A wafer robot's lift frame stands on this floor plate. The robot hangs by its top flange in a tool's deck; nothing bears the plate from below. Datum: mast axis; x right, y rear, mm.

- Two posts, 62 deep in y: five M5 threads each, at (±105, −21) and ±6, ±23 from there. Dowels (5 mm) locate the left one at (−117, −33) and (−117, −9); the right one must shift 0.4.
- Cable stay: M5 at (−85, −100), (−85, −64).
- Lift-screw bracket: M5 at (±14, 76 ± 32). It presses down with 13.3 kN for a moment.
- Motor mount: M5 at (−65 ± 18, 76 ± 29); slides 3 toward the screw, 1 away.
- Manifold: M4 at (48, −111.5), (48, −85.5).
- Fan, 20 m³/h downward, at (76, 60); M4 on a 50 square.
- Covers, inside: 247 deep; 247 wide in front (R75.5), 250 behind (R80.5); M3 screws front and rear at x ±38.
- Earth screws and cable ties on top.
- Underside flush.
- 300 a year.

The bracket stands behind the posts, and the plate hangs from their screws, so the 13.3 kN bends it about the rear ones, at y = 2: 13,300 x 74 = 984 N m. The 247 mm width there, less four counterbores of 10 mm, is 207 mm; a thickness of 12 mm gives a section modulus of about 5,000 mm³ and an average of 198 MPa. 6061-T6 yields at about 276. The stress beside the posts is higher and has to be tested.

The same load levers the plate off the posts about their front edges, at y = −52: 13,300 x 128 = 1,702 N m, which pulls each of the four rear screws with about 6.6 kN. A stainless M5 of class A2-70 yields at 6.4 kN, so I call for post screws of steel, class 12.9, which yield at about 15 kN. They get a zinc-flake coating against rust, and are tightened to 6 N m: the 10 N m that they could bear would press their heads into the aluminium.

Twelve millimetres also lets the M5 heads sink 5.5 mm into the underside, with 6.5 mm left to clamp. I mill the plate from stock, with the outline following the covers' inside.

The left post's holes are 5.5 mm and its dowels are pressed in. The right post's holes are 5.8 mm, which gives the 0.4 mm shift. The motor mount gets slots, with slotted counterbores below, so that its belt can be tensioned.

Under the fan, 22 holes of 7 mm open 847 mm², which passes the air at 6.6 m/s. Cover screws go into M3 threads in the plate's edges.

CAD program (FreeCAD, mm):

```python
"""Base plate."""

import math

import FreeCAD as App
import Part
from FreeCAD import Vector

BODY_W = 250  # passes a deck opening of 292.1
BODY_R = 77  # front corners
REAR_R = 82  # the rear cover is wider by its lap; these corners pass the deck by 2.2
SHEET = 1.5
LAP = 8  # of each cover past the seam's screws
SKIRT_X = 38
SKIRT_Z = 6
BASE_T = 12
POST_X = 105
POST_Y = -21
POST_SCREW_STEP = (6, 23)  # from the middle screw, in x and y
POST_OUT = BODY_W / 2 - SHEET
FOOT_DOWEL_X = 117
DOWEL_STEP = 12
DOWEL_D = 5
FLOAT_HOLE_D = 5.8  # ISO 273 coarse: the right post has no dowels, and is set to the carriage
STAY_X = -85
STAY_SCREW_Y = -100
STAY_Y = -82
FAN_AT = (76, 60)
FAN_HOLES = 50
EXHAUST_D = 7
EXHAUST_RINGS = ((30, 8), (49, 14))  # diameter, number of holes
EARTH_AT = (-66, -70)
BOND_AT = (-30, -108)  # for the panel's earth lead
LOOP_Y = -84
LOOP_STEP = 8  # of hose and motor cables from the loop's middle
SCREW_Y = 76
LIFT_CENTRES = 65
BELT_SLACKEN = 3  # each motor slides in slots to tension its belt
BELT_TIGHTEN = 1
BRACKET_SCREWS = (28, 64)  # spacing in x and y
MOTOR_MOUNT_SCREWS = (36, 58)  # spacing in x and y
GAP = 0.5
MANIFOLD_FOOT_X = 48
MANIFOLD_FOOT_Z = (-12, -38)
PITCH = {2: 0.4, 2.5: 0.45, 3: 0.5, 4: 0.7, 5: 0.8, 6: 1, 8: 1.25}
CLEARANCE = {2: 2.4, 2.5: 2.9, 3: 3.4, 4: 4.5, 5: 5.5, 6: 6.6}
COUNTERBORE = {3: 6, 4: 8, 5: 10, 6: 11}
SINK = {3: 3.5, 4: 4.5, 5: 5.5}  # depth of the counterbore
PRESS = 0.02  # off a hole that grips a pin
UP = Vector(0, 0, 1)
DOWN = Vector(0, 0, -1)
BOTH = (-1, 1)


def polar(r, angle):
    return r * math.cos(math.radians(angle)), r * math.sin(math.radians(angle))


def bolt_circle(pcd, count, centre=(0, 0)):
    return [(centre[0] + x, centre[1] + y) for x, y in (polar(pcd / 2, 360 * k / count) for k in range(count))]


def corners(w, h, centre=(0, 0)):
    return [(centre[0] + i * w / 2, centre[1] + j * h / 2) for i in BOTH for j in BOTH]


def level(z, points, way=UP):
    """Places on a level face that looks along way."""
    return [(Vector(x, y, z), way) for x, y in points]


def drill(body, places, d, depth):
    return body.cut([Part.makeCylinder(d / 2, depth, point, way * -1) for point, way in places])


def tap(body, places, m, depth):
    """A blind thread, drilled two pitches deeper."""
    body = drill(body, places, m - PITCH[m], depth + 2 * PITCH[m])
    return drill(body, places, m, depth)


def counterbore(body, places, m, through, depth):
    body = drill(body, places, CLEARANCE[m], through)
    return drill(body, places, COUNTERBORE[m], depth)


def belt_slots(points, width, depth):
    """Slots that let a motor slide toward the driven pulley, and a little away from it."""
    r = width / 2
    slots = []
    for x, y in points:
        x0, x1 = x - BELT_TIGHTEN, x + BELT_SLACKEN
        outline = [
            Part.LineSegment(Vector(x0, y - r, 0), Vector(x1, y - r, 0)),
            Part.Arc(Vector(x1, y - r, 0), Vector(x1 + r, y, 0), Vector(x1, y + r, 0)),
            Part.LineSegment(Vector(x1, y + r, 0), Vector(x0, y + r, 0)),
            Part.Arc(Vector(x0, y + r, 0), Vector(x0 - r, y, 0), Vector(x0, y - r, 0)),
        ]
        wire = Part.Wire([curve.toShape() for curve in outline])
        slots.append(Part.Face(wire).extrude(UP * depth))
    return slots


def core(height):
    """What the two covers close round; it widens gently behind their lap."""
    right = [(POST_OUT, -POST_OUT), (POST_OUT, LAP + GAP), (BODY_W / 2, 3 * LAP), (BODY_W / 2, POST_OUT)]
    points = right + [(-x, y) for x, y in reversed(right)]
    wire = Part.makePolygon([Vector(x, y, 0) for x, y in points + points[:1]])
    body = Part.Face(wire).extrude(UP * height)
    for side, r in ((-1, BODY_R - SHEET), (1, REAR_R - SHEET)):
        upright = [
            e for e in body.Edges
            if abs(e.CenterOfMass.z - height / 2) < 0.01 and abs(e.CenterOfMass.y - side * POST_OUT) < 0.01
        ]
        body = body.makeFillet(r, upright)
    return body


POST_HOLES = corners(2 * POST_SCREW_STEP[0], 2 * POST_SCREW_STEP[1]) + [(0, 0)]
LEFT_POST_HOLES, RIGHT_POST_HOLES = ([(side * POST_X + x, POST_Y + y) for x, y in POST_HOLES] for side in BOTH)
FRAME_HOLES = LEFT_POST_HOLES + RIGHT_POST_HOLES  # for steel screws of class 12.9; stainless A2-70 would yield
BASE_DOWELS = [(-FOOT_DOWEL_X, POST_Y + side * DOWEL_STEP) for side in BOTH]
STAY_HOLES = [(STAY_X, STAY_SCREW_Y), (STAY_X, 2 * STAY_Y - STAY_SCREW_Y)]
EARTH_HOLES = [EARTH_AT, BOND_AT]
FAN_SCREW_HOLES = corners(FAN_HOLES, FAN_HOLES, FAN_AT)
EXHAUST_HOLES = [hole for pcd, count in EXHAUST_RINGS for hole in bolt_circle(pcd, count, FAN_AT)]
BRACKET_HOLES, MOTOR_MOUNT_HOLES = corners(*BRACKET_SCREWS), corners(*MOTOR_MOUNT_SCREWS)
BASE_HOLES = FRAME_HOLES + STAY_HOLES + [(x, SCREW_Y + y) for x, y in BRACKET_HOLES]
BASE_SLOTS = [(x - LIFT_CENTRES, SCREW_Y + y) for x, y in MOTOR_MOUNT_HOLES]
MANIFOLD_FEET = [(MANIFOLD_FOOT_X, SHEET - BODY_W / 2 - z) for z in MANIFOLD_FOOT_Z]


def skirt_holes(side, half):
    return [(Vector(i * SKIRT_X, side * half, SKIRT_Z), Vector(0, side, 0)) for i in BOTH]


TIE_MOUNTS = {
    "lift power front": (-40, -50),
    "lift power rear": (-46, 12),
    "lift encoder front": (-22, -44),
    "lift encoder rear": (-29, 12),
    "fan rear": (40, 6),
    "fan front": (32, -46),
    "hose floor": (-36, LOOP_Y - LOOP_STEP),
}

base = core(BASE_T)
base = counterbore(base, level(0, BASE_HOLES, DOWN), 5, BASE_T, SINK[5])
base = drill(base, level(BASE_T, RIGHT_POST_HOLES), FLOAT_HOLE_D, BASE_T)
base = base.cut(belt_slots(BASE_SLOTS, CLEARANCE[5], BASE_T))
base = base.cut(belt_slots(BASE_SLOTS, COUNTERBORE[5], SINK[5]))
base = counterbore(base, level(0, MANIFOLD_FEET, DOWN), 4, BASE_T, SINK[4])
base = drill(base, level(BASE_T, BASE_DOWELS), DOWEL_D - PRESS, BASE_T)
base = drill(base, level(BASE_T, FAN_SCREW_HOLES + EARTH_HOLES), 4, BASE_T)
base = drill(base, level(BASE_T, EXHAUST_HOLES), EXHAUST_D, BASE_T)
base = tap(base, skirt_holes(-1, POST_OUT) + skirt_holes(1, POST_OUT) + level(BASE_T, TIE_MOUNTS.values()), 3, 8)

result = base
Part.show(result)
```
